I need the plate that everything in a worn back unit bolts to; 20 a year, indoor use. y runs right from the spine, z up; "±y/z" means both sides.

Housing: 2.5 mm wall, outer half widths 126, 141, 146, 142, 129, 111, 86 at z 6, 50, 92, 134, 178, 216, 250; floor at −2, roof at 258. The half widths are at its open edge; at the plate's rear face, 9 mm in, they are 0.4 to 0.7 less. Its M4 screws: ±119/18, ±131/134, ±80/240.
Spine clamps, M5: ±18.5/142 and 226.
Motor brackets, M4: ±106/53 and 114, ±103.5/88, ±118/53.
Board standoffs, M3, 4.2 shank: ±45.5/115.5 and 166.5, ±37.5/186.5 and 233.5, ±72/181.5 and 216.5.
Devices, M3: ±76/114 and 164, ±68/15 and 39, ±61.5/246, 16.5/246, 42.5/246, −90/18.

Two 0.6 kg gear motors lie across it at z 82, from y 2 to 100 each side, and need air. The battery adds 0.66 kg; the resistor at −90/18 sheds 4 W.

The plate ties the motors, battery and boards to two spine clamps and also takes heat from the resistor, so it should be metal and flat. I choose 3 mm 6061-T6, laser-cut, then drilled, tapped and anodised. All features lie in one plane, so no bend is needed.

Three millimetres gives an M3 screw six threads at 0.5 pitch. The thirteen device screws therefore go straight into the plate, with no nuts on the wearer's side. The twelve standoffs are pressed into 4.2 mm holes. Housing and bracket screws pass through 4.5 mm holes, clamp screws through 5.5 mm.

The outline follows the housing 4.5 mm inside its outer half widths, which leaves about 1.4 mm to the inner wall low down and 0.8 mm at the top, where the slanting wall takes up 3.1 mm of the width. Its corners are rounded broadly to follow the curved sides.

Behind each motor I cut four upright slots, 50 x 7 mm, at y 22, 36, 50 and 64. They let air through and leave 7 mm webs between them.

The model, in FreeCAD:

```python
"""Chassis plate. Here x is the brief's y and y is its z; z runs from the wearer's side (0) to the side with the devices (3)."""

import math
import FreeCAD as App
import Part
from FreeCAD import Vector

HANDS = (1, -1)
UP, DOWN = Vector(0, 0, 1), Vector(0, 0, -1)
CLEAR = {3: 3.4, 4: 4.5, 5: 5.5}
LEAD_IN = 0.3


def polar(radius, angle, centre=(0, 0)):
    return centre[0] + radius * math.cos(math.radians(angle)), centre[1] + radius * math.sin(math.radians(angle))


def holes(points, along, d, depth, kind="drill", sink=0):
    """Like holes: drilled, tapped or reamed from the points, with a countersink or a lead-in."""
    return [dict(at=Vector(*p), along=along, d=d, depth=depth, sink=sink or (d + 2 * LEAD_IN) * (kind != "drill")) for p in points]


CASE = [(6, 126, 81, 113, 80), (50, 141, 76, 114, 78), (92, 146, 69, 111, 73), (134, 142, 61, 104, 66), (178, 129, 55, 95, 58), (216, 111, 56, 87, 53), (250, 86, 62, 80, 48)]
CASE_BEVEL = 8
CASE_WALL = 2.5
LEAD_NOTCH = (52, 10, 22)
CHASSIS_T = 3
CHASSIS_GAP = 4.5
SHELL_SCREWS = [(s * y, z) for y, z in ((119, 18), (131, 134), (80, 240)) for s in HANDS]
PACK = (120, 44, 90)
PACK_Z = 27
CRADLE_SCREWS = [(s * (PACK[0] / 2 + 8), PACK_Z + z) for s in HANDS for z in (-12, 12)]
STANDOFF_D = 4.2
BOARD_EDGE = 4.5
POWER_SIZE, POWER_AT = (100, 60), (0, 141)
CONTROL_SIZE, CONTROL_AT = (84, 56), (0, 210)
AMP_SIZE, AMP_AT = (26, 44), (72, 199)
DRIVER_AT = (76, 139)
DRIVER_PITCH = 50
BRAKE_AT = (-90, 18)
CLIP_REACH = 9.5
ENCODER_CLIP = (LEAD_NOTCH[0], 246)
POD_LEAD_YS = (26, 33)
CASE_CLIPS = [(-ENCODER_CLIP[0], ENCODER_CLIP[1], 180), (*ENCODER_CLIP, 0), (POD_LEAD_YS[0], ENCODER_CLIP[1], 180), (POD_LEAD_YS[1], ENCODER_CLIP[1], 0)]  # y, z, the way to the screw
DRIVE_Y, DRIVE_Z = 100, 82
BRACKET_WALL = 7
BRIDGE = (26, 38)
SILL = (-33, -25)
BRIDGE_Y, SILL_Y = sum(BRIDGE) / 2, sum(SILL) / 2
FOOT_SCREWS = [(BRIDGE_Y, 6), (6, BRACKET_WALL / 2), (SILL_Y, 6), (SILL_Y, 18)]  # up from the motor's axis, outward from DRIVE_Y
CLAMP_ZS = (142, 226)
CLAMP_PITCH = 37


def drill(shape, many):
    tools = []
    for hole in many:
        at, along, r = hole["at"], hole["along"], hole["d"] / 2
        mouth = max(hole["sink"], hole["d"]) / 2
        if mouth > r:
            lead = mouth - r
            cone = Part.makeCone(mouth, r, lead, at, along)
            tools.append(cone.fuse(Part.makeCylinder(r, hole["depth"] - lead, at + along * lead, along)))
        else:
            tools.append(Part.makeCylinder(r, hole["depth"], at, along))
    return shape.cut(tools)


def rounded(points, radius):
    """A polygon with rounded corners; a third number in a point is that corner's own radius."""
    corner = [Vector(p[0], p[1], 0) for p in points]
    arcs = []
    for i, (x, y, *own) in enumerate(points):
        size = (own or [radius])[0]
        p = corner[i]
        before = (p - corner[i - 1]).normalize()
        after = (corner[(i + 1) % len(corner)] - p).normalize()
        half_turn = before.getAngle(after) / 2
        reach = size * math.tan(half_turn)
        middle = p + (after - before).normalize() * (size / math.cos(half_turn) - size)
        arcs.append((p - before * reach, middle, p + after * reach))
    edges = []
    for i, arc in enumerate(arcs):
        edges.append(Part.LineSegment(arcs[i - 1][2], arc[0]).toShape())
        edges.append(Part.Arc(*arc).toShape())
    return Part.Face(Part.Wire(edges))


def slot(x, y, length, width):
    """An upright slot, by its overall length."""
    r = width / 2
    h = length / 2 - r
    a, b = Vector(x + r, y + h, 0), Vector(x - r, y + h, 0)
    c, d = Vector(x - r, y - h, 0), Vector(x + r, y - h, 0)
    return Part.Face(Part.Wire([
        Part.Arc(a, Vector(x, y + h + r, 0), b).toShape(),
        Part.LineSegment(b, c).toShape(),
        Part.Arc(c, Vector(x, y - h - r, 0), d).toShape(),
        Part.LineSegment(d, a).toShape(),
    ]))


def both_ways(half):
    """An outline that is symmetric about x = 0, from its half."""
    return half + [(-x, *rest) for x, *rest in reversed(half)]


def chassis_screws():
    feet = [(-hand * (DRIVE_Y + z), DRIVE_Z + y) for hand in HANDS for y, z in FOOT_SCREWS]
    clamps = [(hand * CLAMP_PITCH / 2, z) for z in CLAMP_ZS for hand in HANDS]
    return feet, clamps


def corners(size, at=(0, 0)):
    """A board's screw holes: four, or two on a narrow one."""
    x, y = (s / 2 - BOARD_EDGE for s in size)
    return [(at[0] + i * x, at[1] + j * y) for i in (HANDS if size[0] > 40 else [0]) for j in HANDS]


def handed(at, hand):
    return -hand * at[0], at[1]


STANDOFFS = corners(POWER_SIZE, POWER_AT) + corners(CONTROL_SIZE, CONTROL_AT) + [p for hand in HANDS for p in corners(AMP_SIZE, handed(AMP_AT, hand))]
DRIVER_SCREWS = [(-hand * DRIVER_AT[0], DRIVER_AT[1] + s * DRIVER_PITCH / 2) for hand in HANDS for s in HANDS]
CLIP_SCREWS = [polar(CLIP_REACH, way, at) for *at, way in CASE_CLIPS]
CHASSIS_HOLES = holes([(*p, CHASSIS_T) for p in DRIVER_SCREWS + CRADLE_SCREWS + CLIP_SCREWS + [BRAKE_AT]], DOWN, 3, CHASSIS_T, "tap") + holes([(*p, CHASSIS_T) for p in STANDOFFS], DOWN, STANDOFF_D, CHASSIS_T)


def chassis_outline():
    edge = [(half - CHASSIS_GAP, z, 60) for z, half, *_ in CASE]
    past = CASE_BEVEL - CASE_WALL - 1
    half = [(edge[0][0] - CASE_BEVEL, edge[0][1] - past), edge[0][:2], *edge[1:-1], edge[-1][:2], (edge[-1][0] - CASE_BEVEL, edge[-1][1] + past)]
    return rounded(both_ways(half), 5)


plate = chassis_outline().extrude(UP * CHASSIS_T)

feet, clamps = chassis_screws()
openings = [Part.makeCylinder(CLEAR[4] / 2, CHASSIS_T, Vector(x, y, 0)) for x, y in SHELL_SCREWS + feet]
openings += [Part.makeCylinder(CLEAR[5] / 2, CHASSIS_T, Vector(x, y, 0)) for x, y in clamps]
openings += [slot(hand * y, DRIVE_Z, 50, 7).extrude(UP * CHASSIS_T) for hand in HANDS for y in (22, 36, 50, 64)]  # air for the motors
plate = plate.cut(openings)

plate = drill(plate, CHASSIS_HOLES)

result = plate
Part.show(result)
```
